A small wiper clears the 70 mm round window of an outdoor camera. The arm joins the drive's hub to the blade and must press the blade on the glass by itself, without a separate spring.

Datum: spindle axis and the hub's outer face.
- Hub: 20 diameter, M3 threads 6.5 to each side of the axis, in line with the arm.
- Blade: 70 long, on a rocking saddle whose middle is 71 from the axis. Two M3 threads, 8 apart along the arm. The saddle's face lies 3 nearer the glass than the hub's.
- Wanted force: about 15 N per metre of blade, so 1 N.
- Drive: 0.3 N m, 98° of sweep.
- Rain, dust and hosing.
- 100 a year.

The arm is its own spring: a leaf of 301 strip, 0.5 thick and 10 wide. This steel is hard as rolled and does not rust in rain.

Two slight bends take it down the 3 mm from hub to saddle. It is bent 4° further than it sits, so fitting it lifts the blade end by about 4.1 mm. From the hub's edge to the middle of the saddle is 61 mm. The force is then 3 × 193,000 × 0.104 × 4.1/61³ = 1.1 N, or 16 N per metre of blade. The stress at the hub is 1.1 × 61/0.417 = 161 MPa, low for spring strip, so the arm should keep its set.

The program draws the arm free, as it leaves the bending tool, with 7.5° in the bend by the hub and 3.5° in the one by the saddle. The middle of the saddle's end then lies 7.1 mm below the hub's face, and the glass lifts it to 3. With 3.5° in both bends, the arm would not press on the glass at all, where 1 N is wanted.

Even with a friction of 1, the blade asks 1.1 × 0.071 = 0.08 N m of the drive's 0.3.

Both ends have two 3.4 mm holes, so neither hub nor saddle can twist on the arm. The corners are rounded to 2 mm. Laser and a bending tool make all of it.

The part in build123d (millimetres):

```python
"""Wiper arm, drawn free, as it is bent. A leaf spring that hangs along -Y from the hub.

The spindle's axis is Z; the hub's outer face lies at Z = 131, and the glass is toward -Z.
"""

import math
from build123d import *

CLEAR = {3: 3.4, 4: 4.5, 5: 5.5, 6: 6.6, 8: 9, 10: 11}
WIPER_Y = 71
WIPER_HUB_D = 20
LEAF_W = 10
WIPER_HUB_Z1 = 131
LEAF_T = 0.5
SPRING_BEND = 4  # degrees that the arm is bent by the hub, further than it sits; on the glass it presses with 1.1 N
LEAF_SPOTS = [(0, -6.5), (0, 6.5)]
SADDLE_Z = 128  # with the blade on the glass
SADDLE_SPOTS = [(0, -WIPER_Y - 4), (0, 4 - WIPER_Y)]
HIGH = (Align.CENTER, Align.CENTER, Align.MAX)
Z = Vector(0, 0, 1)


def outline(corners, plane=Plane.XY):
    """A sketch through (x, y) corners; a third number rounds that corner."""
    spots, path = [Vector(c[0], c[1]) for c in corners], []
    for k, (corner, spot) in enumerate(zip(corners, spots)):
        back, ahead = (spots[k - 1] - spot).normalized(), (spots[(k + 1) % len(spots)] - spot).normalized()
        r, angle = (*corner, 0)[2], math.radians(back.get_angle(ahead)) / 2
        reach, sag = r / math.tan(angle), r / math.sin(angle) - r
        path.append((spot + back * reach, spot + (back + ahead).normalized() * sag, spot + ahead * reach) if r else (spot,))
    with BuildSketch(plane) as sketch:
        with BuildLine():
            for before, bend in zip(path[-1:] + path, path):
                Line(before[-1], bend[0])
                if len(bend) == 3:
                    ThreePointArc(*bend)
        make_face()
    return sketch.sketch


def beside(line, t):
    """The line that runs t to the left of another."""
    ways = [(Vector(*b) - Vector(*a)).normalized() for a, b in zip(line, line[1:])]
    lefts = [Z.cross(way) for way in (ways[0], *ways, ways[-1])]
    return [tuple(Vector(*spot) + (a + b) * (t / (1 + a.dot(b))))[:2] for spot, a, b in zip(line, lefts, lefts[1:])]


def bent(line, t, plane, r=None):
    """The section of a bent sheet that lies to the left of a line; r is the inside radius, one thickness if left out."""
    r = r or t
    turns = [(Vector(*b) - Vector(*a)).cross(Vector(*c) - Vector(*b)).Z > 0 for a, b, c in zip(line, line[1:], line[2:])]
    near, far = ([0, *(r + t * (left == outer) for left in turns), 0] for outer in (True, False))
    return outline([(*p, q) for p, q in zip(line, near)] + [(*p, q) for p, q in zip(beside(line, t), far)][::-1], plane)


def holes(face, spots, d, depth):
    """Holes into a face, against its normal."""
    with Locations(face), Locations(*spots):
        Cylinder(d / 2, depth, align=HIGH, mode=Mode.SUBTRACT)


def level(z):
    return Plane.XY.offset(z)


# All beyond the bend by the hub is turned about it, toward the glass
bend, lean = (-WIPER_HUB_D / 2 - 2, WIPER_HUB_Z1), math.radians(SPRING_BEND)
free = Plane((0, *bend), x_dir=(1, 0, 0), z_dir=(0, -math.sin(lean), math.cos(lean)))
saddle = [(-WIPER_Y - 8, SADDLE_Z), (10 - WIPER_Y, SADDLE_Z)]
line = [*(tuple(free.from_local_coords((0, y - bend[0], z - bend[1])))[1:] for y, z in saddle), bend, (WIPER_HUB_D / 2, WIPER_HUB_Z1)]
with BuildPart() as part:
    extrude(bent(line, LEAF_T, Plane.YZ, 4 * LEAF_T), amount=LEAF_W / 2, both=True)
    fillet([edge for edge in part.edges() if abs(edge.length - LEAF_T) < 0.01], 2)
    holes(level(WIPER_HUB_Z1 + LEAF_T), LEAF_SPOTS, CLEAR[3], WIPER_HUB_Z1)
    holes(free.offset(LEAF_T), [(x, y - bend[0]) for x, y in SADDLE_SPOTS], CLEAR[3], WIPER_HUB_Z1)

result = part.part
```
